Staff steer or drag a delivery robot by two bars that stick out sideways from its mast. Design one bar. Distances are from the mast's middle.

- Inside the mast, a block with its face at 45 mm has an M12 thread, 23 mm deep.
- The mast's side, at 85 mm, has a 20.2 mm hole that the bar passes.
- A rubber tube, 19.4 mm bore and 35 mm outside, covers the bar from 96 to 233 mm.
- An end cap closes the outer end at 233 mm with a plug 12.1 mm across and 12 mm long.
- Pull: 150 N across the bar, with the middle of the hand up to 190 mm out.
- It must be tightened from outside the closed mast, and no tool marks or flats may show afterwards.
- Quantity: 3,000 a year. Hands and cleaning agents touch it.

The rubber's bore and the hole in the mast both call for a 20 mm bar. Bright 6061 bar needs only its ends turned, and paint covers the short piece that shows.

A 20 mm long M12 stud screws into the block until the bar's shoulder seats at 45 mm; the bar is 188 mm long from there. The weakest section is the thread relief, 9.55 mm across. If the shoulder helped nothing, it would see 150 x 145 / 85.5 = 254 MPa, more than the 240 that 6061-T6 is sure to bear before it yields. So the shoulder must stay shut, and the joint must be screwed home hard, to 20 N m. That clamps with about 20 / (0.2 x 0.012) = 8,300 N, or 116 MPa in the relief; the pull starts to open the shoulder, a ring of 20 by 12 mm, only if the clamping force is under 150 x 145 / 3.4 = 6,400 N. Medium thread locker keeps the joint tight.

For that, a 6 mm cross hole lies 45 mm from the outer end. A hardened steel rod through it, pushed at both ends, turns the bar, and the rubber then hides the hole.

A 12 mm socket, 30 mm deep, grips the end cap's slightly larger plug.

CAD program (FreeCAD, mm):

```python
"""Handle. z runs outward along the bar from its shoulder, which seats 45 mm from the mast's middle."""

import FreeCAD as App
import Part
from FreeCAD import Vector
from math import radians, tan

HANDLE_D = 20
HANDLE_END = 233
BLOCK_X = 45
PITCH = {3: 0.5, 4: 0.7, 5: 0.8, 6: 1, 8: 1.25, 12: 1.75}
POINT = tan(radians(20))  # 140 degree drills


def turned(profile):
    """A body of revolution about z from (radius, z) corners."""
    points = [Vector(r, 0, z) for r, z in profile]
    face = Part.Face(Part.makePolygon(points + points[:1]))
    return face.revolve(Vector(0, 0, 0), Vector(0, 0, 1), 360)


def stud(m, z, length, way):
    """A threaded end with its relief, from the shoulder at z to the chamfered tip."""
    root = m / 2 - 0.7 * PITCH[m]
    return [
        (root, z),
        (root, z + way * 2 * PITCH[m]),
        (m / 2, z + way * 2 * PITCH[m]),
        (m / 2, z + way * (length - PITCH[m])),
        (m / 2 - PITCH[m], z + way * length),
    ]


HANDLE_L, HANDLE_STUD = HANDLE_END - BLOCK_X, 20
SOCKET_R, SOCKET_DEPTH = 12 / 2, 30
HANDLE_SOCKET = turned([
    (0, HANDLE_L + 0.5),
    (SOCKET_R, HANDLE_L + 0.5),
    (SOCKET_R, HANDLE_L - SOCKET_DEPTH),
    (0, HANDLE_L - SOCKET_DEPTH - SOCKET_R * POINT),
])
HANDLE_TOMMY = Part.makeCylinder(6 / 2, HANDLE_D + 1, Vector(HANDLE_D / 2 + 0.5, 0, HANDLE_L - 45), Vector(-1, 0, 0))  # under the grip; a bar through it screws the handle home


def make_handle():
    bar = turned([
        (0, -HANDLE_STUD),
        *reversed(stud(12, 0, HANDLE_STUD, -1)),
        (HANDLE_D / 2, 0),
        (HANDLE_D / 2, HANDLE_L),
        (0, HANDLE_L),
    ])
    return bar.cut(HANDLE_SOCKET).cut(HANDLE_TOMMY)


result = make_handle()
Part.show(result)
```
